The base is the fixed column of a floor-standing 6 kg robot arm; we need 300 a year. Take z from the floor and x forward from the vertical first axis. Four M12 bolts on a 184 mm square hold it, within 250 mm square at the foot. A drive unit with a 202 mm rim sits at z 220, on twelve M5 on 188 mm, and the turret turns above z 228. The drive's motor hangs 70 mm behind the axis; its 44 mm encoder ends at z 16. A socket cover closes the rear at x −155, with M4 screws at y ±70.5, z 74 and 178. A 201 mm plate closes the floor opening at z 7, on six M3 on 193 mm. A 14 mm stop pin at x −122 stands on z 216 and reaches 25 mm below. Loads are 333 N m in turning and 650 N m tipping, amid dust and splash. In a runaway the turret strikes the stop pin at about z 229 and bends it at 13 kN; the pin is then renewed, the base is not.

A hollow column with a housing grown out of its back suits a sand casting in A356; at 300 a year a die would not pay. It is cast on its side round one core, then milled from below, above and behind, and painted.

The column is 208 mm across at its waist with 5 mm walls. As a closed tube it would see 650,000 / (π × 101.5² × 5) = 4 MPa; the opening to the rear raises that, with ample room left. The foot is 19 mm thick, with a level land milled at each bolt because its top has draft.

The drive's rim drops into a 7 mm deep seat on a 10 mm ledge, which makes the M5 threads two diameters deep. The motor's encoder overhangs the edge of the floor opening, so that edge is cut down to z 13 and clears it by 3 mm. A thick boss holds the stop pin, and an M5 set screw from behind locks it. A runaway's 13 kN on the pin turns the column with 13,000 × 122 = 1,586,000 N mm. A closed tube would see 1,586,000 / (2π × 101.5² × 5) = 5 MPa in shear, but this one is open behind, which leaves the turning to its side walls, some 160 mm apart, with 1,586,000 / 160 = 9,900 N each. As a plate 150 mm long and 170 mm high, held at the foot alone, a wall would see 9,900 × 170 / (5 × 150² / 6) = 90 MPa in bending. The ring at the top lowers that, but A356 yields at about 165 MPa only when heat-treated to T6, and at about half that as cast. The boss hangs in a 5 mm roof, which must also bear a tilt of about 13,000 × 17 = 221,000 N mm. Walls and roof are both unproven: load the pin of a first casting sideways with 13 kN at z 229, and thicken the side walls or the roof round the boss, whichever yields, before more are cast.

The model, in CadQuery:

```python
"""Base."""

import math
import cadquery as cq

DRAFT = 1.3  # degrees, from the parting plane y = 0
STOCK = 2
LEAD_IN = 0.5
FOAM_GAP = 1
DOWEL_PRESS = 0.02  # the hole that keeps an m6 dowel is reamed so much under size
PITCH = {3: 0.5, 4: 0.7}
TAP_DRILL = {3: 2.5, 4: 3.3}
EARTH_THREAD = 8.2
PIN_D = 4
PIN_SUNK = 4.5
ZERO_W, ZERO_L = 6, 4
ZERO_FLOOR = 104  # from the axis
REAR_ROWS = [(-188, 71, 201, 76, 6, 3.1, 138), (-155, 55, 210, 81, 6, 3.2, 135),
             (-110, 39, 216, 85, 6, 3.3, 130), (-30, 33, 218, 88, 6, 3.4, 130)]
FOOT, FOOT_T, FOOT_R, FOOT_PITCH, FOOT_HOLE = 220, 19, 15, 184, 13.5
FOOT_DOWELS = [(96, -66), (96, 66)]
FOOT_SEAT, FOOT_SEAT_PITCH, FOOT_SEAT_Z = 100, 234, FOOT_T - 0.6  # a level land at each corner for an ISO 7089 M12 washer
BASE_H, BASE_WALL, FOOT_BLEND = 227, 5, 5
COLUMN = [(109.5, 15), (104, 135), (107.5, BASE_H + 5)]  # radius and height at foot, waist and top
FLOOR_D = 201
FLOOR_Z = 7
FLOOR_PCD = 193
FLOOR_OPENING = 176
FLOOR_SEAL = (177, 186)
FLOOR_RELIEF, FLOOR_RELIEF_D, FLOOR_RELIEF_Z = (-33, 0), 120, 13  # the opening's ledge is cut down under the J1 encoder
CARRIER_D = 202
CARRIER_T = 7
CARRIER_PCD, CARRIER_OPENING, LEDGE_T = 188, 178, 10
REAR_SEAM = -155
REAR_END = -187
REAR_SCREWS = [(y, z) for y in (-70.5, 70.5) for z in (74, 178)]
BUFFER_X = -122
BUFFER_Z = 216
STOP_PIN_D = 14
STOP_PIN_SUNK = 25
STOP_PIN_SCREW = (0, 197)
BASE_EARTH_X, BASE_EARTH = -146, (-69, 112)
ALONG_X = cq.Location(cq.Plane((0, 0, 0), (0, 0, 1), (1, 0, 0)))
SLOPE = math.tan(math.radians(DRAFT))
CARRIER_Z = BASE_H - CARRIER_T


def quarter(at, mid, edge, half, n, side):
    """A quarter of a section, from the parting line to the widest line. n = 2 is an ellipse, 6 nearly square."""
    reach, way = abs(edge - mid), math.copysign(1, edge - mid)
    points, step = [], math.pi / 16
    for k in range(9):
        c, s = abs(math.cos(k * step)), math.sin(k * step)
        size = (c ** n + s ** n) ** (-1 / n)
        y = half * s * size
        points.append(cq.Vector(mid + way * (reach - SLOPE * y) * c * size, side * y, at))
    ways = [cq.Vector(-way * SLOPE, side, 0) * (half * step),
            cq.Vector(-way, 0, 0) * ((reach - SLOPE * half) * step)]
    return cq.Edge.makeSpline(points, tangents=ways, parameters=[float(k) for k in range(9)], scale=False)


def outline(at, low, high, half, n_low, n_high, mid):
    return cq.Wire.assembleEdges([
        quarter(at, mid, edge, half, n, side)
        for edge, n, side in ((high, n_high, 1), (low, n_low, 1), (low, n_low, -1), (high, n_high, -1))])


def row_at(rows, at):
    """The section at any place, on curves through the rows that never overshoot."""
    rates = [[(v - u) / (b[0] - a[0]) for u, v in zip(a, b)] for a, b in zip(rows, rows[1:])]
    inner = [[2 * p * q / (p + q) if p * q > 0 else 0 for p, q in zip(a, b)] for a, b in zip(rates, rates[1:])]
    slopes = [rates[0], *inner, rates[-1]]
    k = sum(row[0] < at for row in rows[1:-1])
    h = rows[k + 1][0] - rows[k][0]
    t = (at - rows[k][0]) / h
    return [(1 + 2 * t) * (1 - t) ** 2 * a + t * (1 - t) ** 2 * h * p + t * t * (3 - 2 * t) * b + t * t * (t - 1) * h * q
            for a, b, p, q in zip(rows[k], rows[k + 1], slopes[k], slopes[k + 1])]


def rear_skin(wall=0):
    """A smooth solid along x. With a wall: the room inside."""
    length = REAR_ROWS[-1][0] - REAR_ROWS[0][0]
    count = max(round(length / 26), 8)
    laid = [row_at(REAR_ROWS, REAR_ROWS[0][0] + length * k / count) for k in range(count + 1)]
    for row in laid:
        ahead = row_at(REAR_ROWS, row[0] + 0.001)
        for i, way in ((1, 1), (2, -1), (3, -1)):
            row[i] += way * wall * math.hypot(1, round((ahead[i] - row[i]) / 0.001, 2))
    skin = cq.Solid.makeLoft([outline(*row) for row in laid])
    return cq.Workplane(obj=skin.moved(ALONG_X))


def boss(start, way, length, d, draft=2):
    """A cast stub, d across at start, that narrows along way."""
    end_r = d / 2 - length * math.tan(math.radians(draft))
    return cq.Workplane(obj=cq.Solid.makeCone(d / 2, end_r, length, cq.Vector(*start), cq.Vector(*way)))


def spun(profile):
    """A solid of revolution about z from (radius, height) corners."""
    return cq.Workplane("XZ").polyline(profile).close().revolve(360, (0, 0, 0), (0, 1, 0))


def column(wall=0):
    foot, waist, top = [(r - wall, z) for r, z in COLUMN]
    return (
        cq.Workplane("XZ")
        .moveTo(0, foot[1])
        .lineTo(*foot)
        .threePointArc(waist, top)
        .lineTo(0, top[1])
        .close()
        .revolve(360, (0, 0, 0), (0, 1, 0))
    )


def blind_holes(places, d, depth, core, runout):
    """Holes along the workplane's normal, each with the narrower end and the point of its drill."""
    tool = spun([(0, 0), (d / 2, 0), (d / 2, depth), (core / 2, depth),
                 (core / 2, depth + runout), (0, depth + runout + 0.3 * core)]).val()
    return places.eachpoint(lambda loc: tool.moved(loc), True)


def blind_taps(places, d, depth):
    return blind_holes(places, d, depth, TAP_DRILL[d], 2 * PITCH[d])


def blind_reams(places, d, depth):
    return blind_holes(places, d, depth, round(d - 0.2, 1), 1)


# The cove between column and foot; it runs out where the column meets the foot's edges
cove_z = FOOT_T + 1.5
half = FOOT / 2 - 3.6
side = [(half, -half), (half * (1 + SLOPE), 0), (half, half)]
foot_blend = (
    column(0.1)
    .union(cq.Workplane("XY").circle(FOOT / 2 + 10).extrude(cove_z))
    .edges()
    .filter(lambda e: abs(e.Center().z - cove_z) < 0.01 and e.Length() < math.pi * FOOT)
    .fillet(FOOT_BLEND)
    .intersect(spun([(0, FOOT_T - 1), (FOOT / 2 + 5, FOOT_T - 1), (FOOT / 2 - 6, FOOT_T + 11), (0, FOOT_T + 11)]))
    .intersect(cq.Workplane("XY").polyline(side + [(-x, -y) for x, y in side]).close().extrude(2 * FOOT_T))
)

# Foot, with draft on its ends and top
half, ridge = FOOT / 2 - 1, FOOT / 2 * (1 + SLOPE) - 1
foot_top = cq.Plane((0, FOOT_PITCH / 2, FOOT_T), (1, 0, 0), (0, SLOPE, 1))
foot = (
    cq.Workplane("XY")
    .polyline([(ridge, -5), (half, FOOT / 2), (-half, FOOT / 2), (-ridge, -5)])
    .close()
    .extrude(2 * FOOT_T)
    .edges("|Z and >Y")
    .fillet(FOOT_R)
    .cut(cq.Workplane(foot_top).rect(2 * FOOT, 2 * FOOT).extrude(FOOT))
    .faces(">Z")
    .edges("not <Y")
    .fillet(2.5)
    .intersect(cq.Workplane("XY").box(2 * FOOT, FOOT, 2 * FOOT, centered=(True, False, True)))
    .mirror("XZ", union=True)
)

# Outer form, cut to the sole, the top, the cover face and the front datum edge
front = FOOT / 2 - 0.4
form = (
    column()
    .union(rear_skin())
    .edges(cq.selectors.BoxSelector((-150, -110, 20), (-20, 110, 225), boundingbox=True))
    .fillet(8)
    .union(foot)
    .union(foot_blend)
    .union(boss((BUFFER_X, 0, BUFFER_Z - 14), (0, 0, 1), 14 + STOCK, 26, 6))
    .intersect(
        cq.Workplane("XY", origin=(REAR_SEAM, 0, 0))
        .box(front - REAR_SEAM, 2 * FOOT, BASE_H, centered=(False, True, False))
    )
)

# Room inside, round the bosses for the cover screws, the stop pin and the earth screw
room = rear_skin(BASE_WALL)
for y, z in REAR_SCREWS:
    room = room.cut(boss((REAR_END - 5, y, z), (1, 0, 0), REAR_SEAM + 15 - (REAR_END - 5), 15, 1))
room = (
    room
    .cut(boss((BUFFER_X, 0, BUFFER_Z), (0, 0, -1), STOP_PIN_SUNK + 6, 33, 3))
    .cut(boss((BASE_EARTH_X + 14, *BASE_EARTH), (-1, 0, 0), 14 + STOCK, 22))
    .union(column(BASE_WALL))
    .cut(boss((0, 0, CARRIER_Z - LEDGE_T), (0, 0, 1), BASE_H + 9 - (CARRIER_Z - LEDGE_T), 213, 1))
    .union(spun([(0, -30), (FLOOR_OPENING / 2, -30), (FLOOR_OPENING / 2, 40), (CARRIER_OPENING / 2, 160),
                 (CARRIER_OPENING / 2, BASE_H + 30), (0, BASE_H + 30)]))
)

piece = form.cut(room)

# Floor plate recess, seal step and relief under the J1 encoder
floor_r = (FLOOR_D + 1) / 2
piece = (
    piece
    .cut(spun([(0, 0), (floor_r + LEAD_IN, 0), (floor_r, LEAD_IN), (floor_r, FLOOR_Z), (0, FLOOR_Z)]))
    .cut(cq.Workplane("XY", origin=(0, 0, FLOOR_Z)).circle(FLOOR_SEAL[1] / 2).extrude(FOAM_GAP))
    .cut(cq.Workplane("XY", origin=(*FLOOR_RELIEF, FLOOR_RELIEF_Z)).circle(FLOOR_RELIEF_D / 2).extrude(2 * STOCK))
)

# Floor plate threads, floor bolt holes and their seats, floor dowel holes H7
piece = (
    piece
    .cut(blind_taps(cq.Workplane("XY", origin=(0, 0, FLOOR_Z)).polarArray(FLOOR_PCD / 2, 30, 360, 6), 3, 4.8))
    .cut(cq.Workplane("XY").rarray(FOOT_PITCH, FOOT_PITCH, 2, 2).circle(FOOT_HOLE / 2).extrude(FOOT_T + 1))
    .cut(
        cq.Workplane("XY", origin=(0, 0, FOOT_SEAT_Z))
        .rarray(FOOT_SEAT_PITCH, FOOT_SEAT_PITCH, 2, 2)
        .circle(FOOT_SEAT / 2)
        .extrude(5)
    )
    .cut(blind_reams(cq.Workplane("XY").pushPoints(FOOT_DOWELS), 8, 10))
)

# Carrier seat H7, carrier threads and dowel hole, J1 zero notch
carrier_r = CARRIER_D / 2
piece = (
    piece
    .cut(spun([(0, BASE_H), (carrier_r + LEAD_IN, BASE_H), (carrier_r, BASE_H - LEAD_IN),
               (carrier_r, CARRIER_Z), (0, CARRIER_Z)]))
    .cut(
        cq.Workplane("XY", origin=(0, 0, CARRIER_Z - LEDGE_T))
        .polarArray(CARRIER_PCD / 2, 15, 360, 12)
        .circle(5 / 2)
        .extrude(LEDGE_T)
    )
    .cut(blind_reams(cq.Workplane("YX", origin=(CARRIER_PCD / 2, 0, CARRIER_Z)), PIN_D - DOWEL_PRESS, PIN_SUNK + 0.5))
    .cut(
        cq.Workplane("XY", origin=(0, ZERO_FLOOR + 5, BASE_H - ZERO_L))
        .rect(ZERO_W, 10)
        .extrude(ZERO_L + 1)
        .edges("|Z")
        .fillet(1.6)
    )
)

# Stop pin seat, pocket and set screw
piece = (
    piece
    .cut(cq.Workplane("XY", origin=(BUFFER_X, 0, BUFFER_Z)).circle(25 / 2).extrude(8))
    .cut(
        cq.Workplane("XY", origin=(BUFFER_X, 0, BUFFER_Z - STOP_PIN_SUNK))
        .circle(STOP_PIN_D / 2)
        .extrude(STOP_PIN_SUNK + 3)
    )
    .cut(cq.Workplane("YZ", origin=(BUFFER_X - 16, *STOP_PIN_SCREW)).circle(5 / 2).extrude(11))
)

# Earth seat and thread, cover threads
piece = (
    piece
    .cut(cq.Workplane("YZ", origin=(BASE_EARTH_X - STOCK - 1, *BASE_EARTH)).circle(12 / 2).extrude(STOCK + 1))
    .cut(blind_taps(cq.Workplane("YZ", origin=(BASE_EARTH_X, *BASE_EARTH)), 4, EARTH_THREAD))
    .cut(blind_taps(cq.Workplane("YZ", origin=(REAR_SEAM, 0, 0)).pushPoints(REAR_SCREWS), 4, 9))
)

result = piece
```
